On a robot's sprung wheel arm, this boss carries the two flanged bushes (16 bore, 22 outside, 13 seated, flange 28 x 3 mm) that swing on a fixed 16 mm pin between two lugs 117 mm apart. It sits fast in a 36 mm hole in the arm, a 15 mm steel plate whose inner face lies 48 mm from the inner lug. A 1 mm shim goes against the outer lug. The wheel runs 75 mm outboard of the arm's inner face, so that on a ramp crest one bush carries up to 1.8 kN; the arm swings about 11 degrees in all, in floor dust, and 200 bosses are needed a year.

The wheel's load acts well outside the arm, so it tries to twist the arm off its pin. Only the distance between the bushes resists that, and the boss therefore uses the whole room: 117 less two 3 mm flanges and the 1 mm shim leaves 110, and it is 109.6 long. The bushes' middles then stand 99.6 mm apart, and 1.8 kN on 16 x 16 mm of bush is 7 MPa.

It is turned from S235, which welds readily to the arm. A diameter of 35.9 slips into the arm's hole, and a 40 mm shoulder, 59.8 mm from the inner end, stops on the arm's outer face and sets the position along the pin.

The 22 mm bore runs straight through. Welding pulls it, so it is first turned to 21.7 and reamed to 22 H7 afterwards, both seats in one pass and in line; the program shows it finished. Small chamfers lead the bushes in.

CAD program (FreeCAD, mm):

```python
"""Pivot boss. z = 0 is its inner end, and z runs outward; ARM_Y and BOSS_Y are measured from the robot's middle."""

import FreeCAD as App
import Part
from FreeCAD import Vector

ARM_Y = 315
ARM_T = 15
PIVOT_BUSH = (16, 22, 16, 28)
BOSS_D = 36
BOSS_Y = 270.2
BOSS_L = 109.6


def turned(*corners):
    """The half section of a round piece, from corners (diameter, z)."""
    points = [Vector(d / 2, 0, z) for d, z in corners]
    return Part.Face(Part.makePolygon(points + points[:1]))


d, step, bore = BOSS_D - 0.1, ARM_Y + ARM_T - BOSS_Y, PIVOT_BUSH[1]
section = turned((bore + 1, 0), (d - 2, 0), (d, 1), (d, step), (BOSS_D + 4, step), (BOSS_D + 4, BOSS_L - 1), (BOSS_D + 2, BOSS_L), (bore + 1, BOSS_L), (bore, BOSS_L - 0.5), (bore, 0.5))
boss = section.revolve(Vector(0, 0, 0), Vector(0, 0, 1), 360)

result = boss
Part.show(result)
```
